A microscope has a coarse focus knob on each side, and one design must serve both. It is screwed to a flange, 50 or 52 mm across, by three M3 cap screws on a 21 mm radius at 60°, 180° and 300°. Heights are from the flange. On one side it covers gears that reach 22.8 mm from the axis, at 0°, and 20.0 mm high; they stand on a drum 30 mm across and 10.8 mm high. On the other a hub, 7 mm across, comes through the knob's end, and a set screw in that hub, 7 mm up at 0°, must be reached with a 2 mm hex key. A separate fine knob turns at 23.5 mm. Fingers normally apply 0.3 N m, and up to 1.3 N m at a stop. With two on each instrument, 2,000 are needed a year.

A cup 23 mm high fits between the flange and the fine knob. Inside it is 20.5 mm deep and at least 49 mm across, which clears the gears by 0.5 mm in height and at least 1.7 mm in radius. A 9 mm hole in the end lets the hub through.

At 2,000 a year an ABS moulding pays, and one mould serves both sides. Wall and end are 2.5 mm thick, and the outside tapers from 57 to 54 mm for draft. Three wells take the screw heads down to 3 mm floors on the flange, so short screws do and the fine knob hides them. Untrimmed, the wells' walls would break out through the tapered outside from 15 mm up, by 0.5 mm at 22 mm, and catch in the mould. They are therefore trimmed to end inside the knob's own wall, which keeps the taper smooth and leaves 2.6 mm outside each well at that height. At 1.3 N m each screw place carries 1,300 / 21 / 3 = 21 N.

Twelve shallow flutes give grip and run out at the end, so they leave the mould freely. The 2.5 mm key hole is drilled afterwards, between two flutes, which saves a side core.

CAD program (CadQuery, mm):

```python
"""Coarse knob. z runs outward along the shaft; the flange lies at z = 73."""

import math

import cadquery as cq

KNOB_AT = 73
DIAL_AT = 96.5
KNOB_BOLT_R = 21
HUB_SCREW = 80


def flutes(body, count, r, z0, z1, size, depth, lean, phase=0):
    """Finger grooves in a cone that is r at z0: round-ended at z0, open past z1."""
    s = size * math.sqrt(0.5)
    groove = (
        cq.Workplane("XZ")
        .moveTo(0, -2)
        .threePointArc((s, size - 2 - s), (size, size - 2))
        .lineTo(size, z1 - z0)
        .lineTo(0, z1 - z0)
        .close()
        .revolve(360, (0, 0, 0), (0, 1, 0))
        .rotate((0, 0, 0), (0, 1, 0), -lean)
        .translate((r + size - depth, 0, z0))
    )
    for k in range(count):
        body = body.cut(groove.rotate((0, 0, 0), (0, 0, 1), phase + 360 * k / count))
    return body


def knob_bolts(z, r=KNOB_BOLT_R):
    return cq.Workplane("XY", origin=(0, 0, z)).polarArray(r, 60, 360, 3)


def coarse_moulding():
    end = DIAL_AT - 0.5
    outline = [(52, KNOB_AT), (57, KNOB_AT), (54, end - 1), (52, end), (9, end), (9, end - 2.5), (49, end - 2.5)]
    body = (
        cq.Workplane("XZ")
        .polyline([(d / 2, z) for d, z in outline])
        .close()
        .revolve(360, (0, 0, 0), (0, 1, 0))
    )
    posts = knob_bolts(KNOB_AT, KNOB_BOLT_R + 0.6).slot2D(11.4, 10).extrude(end - KNOB_AT - 1, taper=-0.6)
    # the posts end inside the wall, so that none breaks out through the taper
    limit = cq.Solid.makeCone(27, 25.5, end - KNOB_AT, cq.Vector(0, 0, KNOB_AT))
    body = body.union(posts.intersect(limit))
    body = flutes(body, 12, 28.1, KNOB_AT + 7, end + 2, 5, 0.9, 3.5, 15)
    pocket = cq.Solid.makeCone(3, 3.4, end - KNOB_AT - 3)
    body = body.cut(knob_bolts(KNOB_AT + 3).eachpoint(lambda place: pocket.moved(place), True))
    return body.cut(knob_bolts(KNOB_AT + 3).circle(3.4 / 2).extrude(-3))


# a key reaches the hub's screw
key_hole = cq.Workplane("YZ", origin=(28.5, 0, HUB_SCREW)).circle(2.5 / 2).extrude(-4)

result = coarse_moulding().cut(key_hole)
```
